- Links a cable connector's M16 stud to the lug inside a plug-in surge arrester.
- Datum: the lug's face, x = 0. The connector's contact face is at x = 195.
- Connector end: M16 × 2 thread, 29 mm deep.
- Lug end: an M16 pin is locked 24 mm deep into the part and passes through the lug, whose hole opens to 21 mm at its face. A nut pulls the faces together with about 9.4 kN.
- The fitter first tightens this part on the stud, reaching only its lug end, then slides the arrester over it.
- The arrester's metal tube, 32 mm bore, surrounds it from x = 11 to 194. It must slide freely.
- Current: surges, and 16 kA for 0.2 s in a fault.
- Needed: 3,000 a year.

Both faces are fixed, so the length is 195 mm. I take copper tube of 30 mm outside and 8 mm wall. It slides in the 32 mm bore with 1 mm all round, and its 14 mm bore is already the core size for M16, so nothing has to be drilled. It is sawn, faced, tapped 29 mm deep at both ends and tinned.

With 1 mm chamfers the end bears on the lug from 21 to 28 mm across. That is 270 mm², or 35 MPa under the nut's pull.

Two flats, 24 mm across and 16 mm long, take a spanner. They start 12 mm from the lug end, where the fitter can reach, and lie within the outline, so the arrester still slides over. The wall left over the thread is 4 mm. Between the end faces this is the smallest section, about 430 mm², and carries 37 A/mm² in a fault.

The part in CadQuery (millimetres):

```python
"""Connecting pipe. Its lug end is at z = 0, and z runs along the brief's x."""

import cadquery as cq

PIPE_D, PIPE_L, PIPE_EDGE = 30, 195, 1  # slides in the arrester's metal tube; its contact face stands just proud of the tube
PIPE_THREAD_L = 29  # the M16 socket of a bolted outer cone (EN 50181), for the tee connector's stud
PIPE_AF, FLATS_AT, FLATS_L = 24, 12, 16  # spanner flats
PIN_D = 16
PIN_PITCH = 2
CHAMFER = 0.5

flats = (
    cq.Workplane("XY", origin=(0, 0, FLATS_AT))
    .rarray(PIPE_AF + PIPE_D, 1, 2, 1)
    .rect(PIPE_D, PIPE_D)
    .extrude(FLATS_L)
)

pipe = (
    cq.Workplane("XY")
    .circle(PIPE_D / 2)
    .extrude(PIPE_L)
    .edges("%CIRCLE")
    .chamfer(PIPE_EDGE)
    .faces(">Z")
    .workplane()
    .hole(PIN_D - PIN_PITCH)
    .faces(">Z")
    .workplane()
    .cskHole(PIN_D, PIN_D + 2 * CHAMFER, 90, PIPE_THREAD_L)
    .faces("<Z")
    .workplane()
    .cskHole(PIN_D, PIN_D + 2 * CHAMFER, 90, PIPE_THREAD_L)
    .cut(flats)
)

result = pipe
```
